Carrier of a window robot's wiping cloth, floating under the robot's floor. X and Y from the robot's centre, Z from the cloth's free face, in mm.

- Cloth: 5 thick, 214 square, opening 162 x 142 R8, corners cut R24.5 about (±101, ±101).
- Floor: Z 12; the plate may rise 2.
- Screws at (±97, ±58), in floor recesses 11.6 across: shoulder 4, head 7 x 2.4 bearing at Z 10.4. Springs 6.4 across press at Z 12.2, up to 1.7 N each.
- Rubber skirt round the opening: foot 1.1 to 3.7 outside its edge, underside Z 6.6.
- Vacuum of 2600 Pa in the opening, between floor and glass: the skirt seals it toward the floor, the cloth toward the glass.
- Six tape pairs, 40 x 12 x 1.5, flush with the cloth's back at Z 5: (±50, ±93) along X, (±97, 0) along Y.
- Access: screws at (±78, ±97.5) and (±96.8, ±38); filler 40 x 18 at (0, 92).
- A pressed-in pin ends at (0, -101, 12); if it works loose, it may drop 3.
- Wet; 50,000 a year.

A large flat piece with many small seats on its back is a moulding, here in ABS, 2.2 mm thick. One face stays flat for the cloth to seal on. A 1.5 mm wide rim stiffens the outer edge.

- The skirt's foot is 2.6 mm wide, so its channel is 2.2 mm: the squeeze holds and seals it.
- The tape beds are 1.5 mm deep. The back is raised 1 mm behind them, which leaves 1.7 mm.
- Four cups lift the screws' bearing face to Z 10.4. The heads end at Z 8, so with the plate 2 mm up they are still 1 mm inside its face.
- Four pegs end at Z 10 and stop the plate after 2 mm. A fifth ends at Z 9.7, so a pin that works loose can drop only 2.3 mm.
- 7 mm openings pass a screwdriver. Those near the corners run out into the corner cuts.

CAD program (CadQuery, mm):

```python
"""Pad plate."""

import math
import cadquery as cq

DRAFT = 0.6
WALL = 2.2
LEAD_IN = 0.3
FLOOR_Z = 12
WELLS = [(sx * x, sy * y) for x, y in ((78, 97.5), (96.8, 38)) for sx in (1, -1) for sy in (1, -1)]  # cover screws
ANCHOR_Y = -101
PAD_SIDE, PAD_CUT_AT, PAD_CUT_R = 214, 101, 24.5
CLOTH_T = 5
PAD_Z = CLOTH_T  # the cloth lies on the plate all round, and seals on it
PAD_TOP, PAD_RIB_TOP = PAD_Z + WALL, PAD_Z + WALL + 1
PAD_TRAVEL = 2
CHAMBER, CHAMBER_R = (162, 142), 8
SKIRT_IN = 1.3
SKIRT_FOOT = 2.2
SKIRT_Z = 6.6
HOOK_SIZE, HOOK_T, LOOP_T = (40, 12), 0.9, 0.6
HOOKS = [(sx * 50, sy * 93, 0) for sx in (1, -1) for sy in (1, -1)] + [(sx * 97, 0, 90) for sx in (1, -1)]
PAD_POSTS = [(sx * 97, sy * 58) for sx in (1, -1) for sy in (1, -1)]
CUP_D, CUP_BORE, CUP_Z, CUP_TOP = 10.8, 7.7, 10.4, 12.2
SHOULDER_D = 4
NECK_Y = 92
FILLER_WAY = (40, 18)


def level(z):
    return cq.Workplane("XY", origin=(0, 0, z))


def placed(body, spots):
    return cq.Workplane("XY").pushPoints(spots).eachpoint(lambda loc: body.moved(loc))


def posts(spots, d, z0, z1, draft=DRAFT):
    """Round bosses or cores, d across at z0, that narrow toward z1."""
    h = z1 - z0
    cone = cq.Solid.makeCone(d / 2, d / 2 - h * math.tan(math.radians(draft)), h, cq.Vector(0, 0, z0))
    return placed(cone, spots)


def oblong(width, height, r):
    return cq.Sketch().rect(width, height).vertices().fillet(r)


def pad_outline(z, height, inset=0.0):
    half = PAD_SIDE / 2 - inset
    r = PAD_CUT_R + inset
    end = PAD_CUT_AT - math.sqrt(r**2 - (half - PAD_CUT_AT) ** 2)
    mid = PAD_CUT_AT - r / math.sqrt(2)
    return (
        level(z)
        .moveTo(half, -end)
        .lineTo(half, end)
        .threePointArc((mid, mid), (end, half))
        .lineTo(-end, half)
        .threePointArc((-mid, mid), (-half, end))
        .lineTo(-half, -end)
        .threePointArc((-mid, -mid), (-end, -half))
        .lineTo(end, -half)
        .threePointArc((mid, -mid), (half, -end))
        .close()
        .extrude(height)
        .edges("|Z")
        .fillet(4 - inset)
    )


def chamber(more=0.0):
    return oblong(CHAMBER[0] + 2 * more, CHAMBER[1] + 2 * more, CHAMBER_R + more)


def hook_blocks(more, r, z, height):
    block = level(z).placeSketch(oblong(HOOK_SIZE[0] + more, HOOK_SIZE[1] + more, r)).extrude(height)
    return placed(block.val(), [cq.Location((x, y, 0), (0, 0, 1), turn) for x, y, turn in HOOKS])


plate = pad_outline(PAD_Z, PAD_RIB_TOP - PAD_Z - 0.2).cut(pad_outline(PAD_TOP, WALL, 1.5))

# channel of the skirt
plate = plate.union(
    level(PAD_TOP).placeSketch(chamber(2 * SKIRT_IN + SKIRT_FOOT)).extrude(PAD_RIB_TOP - PAD_TOP)
)
plate = plate.cut(
    level(SKIRT_Z)
    .placeSketch(chamber(SKIRT_IN + SKIRT_FOOT))
    .extrude(WALL)
    .cut(level(SKIRT_Z).placeSketch(chamber(SKIRT_IN)).extrude(WALL))
)
plate = plate.cut(
    level(PAD_RIB_TOP)
    .workplane(invert=True)
    .placeSketch(chamber())
    .extrude(PAD_RIB_TOP - PAD_Z + 1, taper=1)
)

# spring cups
plate = (
    plate.union(posts(PAD_POSTS, CUP_D, PAD_TOP, CUP_TOP))
    .cut(posts(PAD_POSTS, CUP_BORE, PAD_Z, CUP_Z))
    .cut(level(CUP_Z).pushPoints(PAD_POSTS).circle((SHOULDER_D + 0.6) / 2).extrude(CUP_TOP - CUP_Z))
    .cut(posts(PAD_POSTS, SHOULDER_D + 0.6 + 2 * LEAD_IN, CUP_Z, CUP_Z + LEAD_IN, 45))
)

# travel stops
stops = [(sx * PAD_POSTS[0][0], sy * 70) for sx in (1, -1) for sy in (1, -1)]
plate = plate.union(posts(stops, 3, PAD_TOP, FLOOR_Z - PAD_TRAVEL))

# keeps the anchor pin in
plate = plate.union(posts([(0, ANCHOR_Y)], 3, PAD_TOP, FLOOR_Z - PAD_TRAVEL - 0.3))

# wall behind the beds
plate = plate.union(hook_blocks(4, 4, PAD_TOP, PAD_RIB_TOP - PAD_TOP))

# ways to the filler cap and the cover screws
plate = (
    plate.cut(level(PAD_Z).center(0, NECK_Y).slot2D(*FILLER_WAY).extrude(PAD_RIB_TOP - PAD_Z))
    .cut(
        level(PAD_Z)
        .pushPoints([(x + math.copysign(3.5, x), y) for x, y in WELLS[:4]])
        .slot2D(14, 7)
        .extrude(PAD_RIB_TOP - PAD_Z)
    )
    .cut(level(PAD_Z).pushPoints(WELLS[4:]).circle(3.5).extrude(PAD_RIB_TOP - PAD_Z))
)

# beds in which hooks and loops lie flush
plate = plate.cut(hook_blocks(0.6, 2.3, PAD_Z, LOOP_T + HOOK_T))

result = plate
```
